A wire feeder rides on a robot's elbow, and its moulded case needs a floor that also holds it. The datum is the floor's underside, at the feeder's middle. Inside, the case is 142 mm wide at the bottom, and its long walls lean inward by 1 degree. They run straight from 100 mm behind the middle to 84 mm ahead; beyond that the case narrows to its ends, 133 mm behind and 115 mm ahead. Four M4 screws enter through the long walls, 11 mm above the datum, at 56 mm behind and 66 mm ahead. The wire drive's insulating block stands on the floor and a steel cradle lies under it. Four M5 screws on a 100 × 44 mm rectangle, in the middle, clamp all three. The arm shakes it constantly. Quantity: 150 yearly.

The M5 screws clamp the floor flat between block and cradle, so it only has to carry the case. Aluminium sheet of 2 mm does that with little weight on the arm. It is laser cut, bent and powder coated.

Two long edges are turned up by 18 mm to give the M4 screws something to hold. They lean inward by 1°, as the case's walls do, so they lie flat against them. They are 170 mm long, from 91 mm behind the middle to 79 mm ahead, and so stay on the straight part of the walls. The flat sheet goes on past them and narrows with the case. It has 0.5 mm of play at the end walls. Along the slanting sides the gap grows from 0.8 mm at the ends to 5.5 mm beside the turned-up edges, where the sheet is set back to keep clear of the bends.

A 2 mm sheet is too thin for M4 threads, so the edges have 5.4 mm holes for clinch nuts. The nuts stay in place when the case comes off.

CAD program (FreeCAD, mm):

```python
"""Feeder floor. x points ahead and z up. The origin lies on the welding wire's line; the datum, on the underside at the feeder's middle, is at (0, 18, -56)."""

import math
import FreeCAD as App
import Part
from FreeCAD import Vector

CLEARANCE = {2.5: 2.9, 3: 3.4, 3.5: 4, 4: 4.5, 5: 5.5, 6: 6.6, 8: 9, 10: 11}
CLINCH = {4: (5.4, 7.9, 2), 6: (8.7, 11, 4)}
MOULD_DRAFT = math.radians(1)
SHELL = 3
LEAN = math.tan(MOULD_DRAFT)
FEEDER_REAR, FEEDER_FRONT, FEEDER_NEAR, FEEDER_FAR, FEEDER_FLOOR, FLOOR_T = -136, 118, -56, 92, -56, 2
FEEDER_PLAN = [(FEEDER_REAR, -40), (-100, FEEDER_NEAR), (84, FEEDER_NEAR), (FEEDER_FRONT, -40), (FEEDER_FRONT, 76), (84, FEEDER_FAR), (-100, FEEDER_FAR), (FEEDER_REAR, 76)]
DRIVE_FACE = 17


def prism(points, direction):
    """A closed polygon, drawn along direction."""
    return Part.Face(Part.makePolygon(points + points[:1])).extrude(direction)


def bend(solid, z, radius):
    """Round the sheet's two corners along x at height z."""
    edges = [e for e in solid.Edges if e.BoundBox.XLength > 1 and abs(e.CenterOfMass.z - z) < 0.01]
    return solid.makeFillet(radius, edges)


near_y, far_y, rim = FEEDER_NEAR + SHELL, FEEDER_FAR - SHELL, 18

# A strip of sheet with both sides folded up, bent at a radius of its thickness
near_side = [
    (near_y + FLOOR_T * LEAN + FLOOR_T / math.cos(MOULD_DRAFT), FEEDER_FLOOR + FLOOR_T),
    (near_y + rim * LEAN + FLOOR_T * math.cos(MOULD_DRAFT), FEEDER_FLOOR + rim - FLOOR_T * math.sin(MOULD_DRAFT)),
    (near_y + rim * LEAN, FEEDER_FLOOR + rim),
    (near_y, FEEDER_FLOOR),
]
far_side = [(near_y + far_y - y, z) for y, z in reversed(near_side)]
width = 170
strip = prism([Vector(-6 - width / 2, y, z) for y, z in near_side + far_side], Vector(width, 0, 0))
strip = bend(strip, FEEDER_FLOOR + FLOOR_T, FLOOR_T)
strip = bend(strip, FEEDER_FLOOR, 2 * FLOOR_T)

# The flat floor, clear of the shell's walls
plan = [Vector(x, min(max(y, near_y + 2), far_y - 2), FEEDER_FLOOR) for x, y in FEEDER_PLAN]
plate = Part.Face(Part.makePolygon(plan + plan[:1])).makeOffset2D(-(SHELL + 0.5), join=2)
floor = strip.fuse(plate.extrude(Vector(0, 0, FLOOR_T))).removeSplitter()

holes = []

# Insulator screws, M5
for x in (-50, 50):
    for y in (-22, 22):
        holes.append(Part.makeCylinder(CLEARANCE[5] / 2, FLOOR_T + 2, Vector(x, DRIVE_FACE + 1 + y, FEEDER_FLOOR - 1)))

# Clinch nuts for the feeder's side screws, M4, square to the leaning walls
for wall, way in ((FEEDER_NEAR, 1), (FEEDER_FAR, -1)):
    inward = Vector(0, way * math.cos(MOULD_DRAFT), -math.sin(MOULD_DRAFT))
    for x in (-56, 66):
        head = Vector(x, wall + way * 11 * math.sin(MOULD_DRAFT), FEEDER_FLOOR + 11 * math.cos(MOULD_DRAFT))
        holes.append(Part.makeCylinder(CLINCH[4][0] / 2, FLOOR_T + 2, head + inward * (SHELL - 1), inward))

result = floor.cut(holes)
Part.show(result)
```
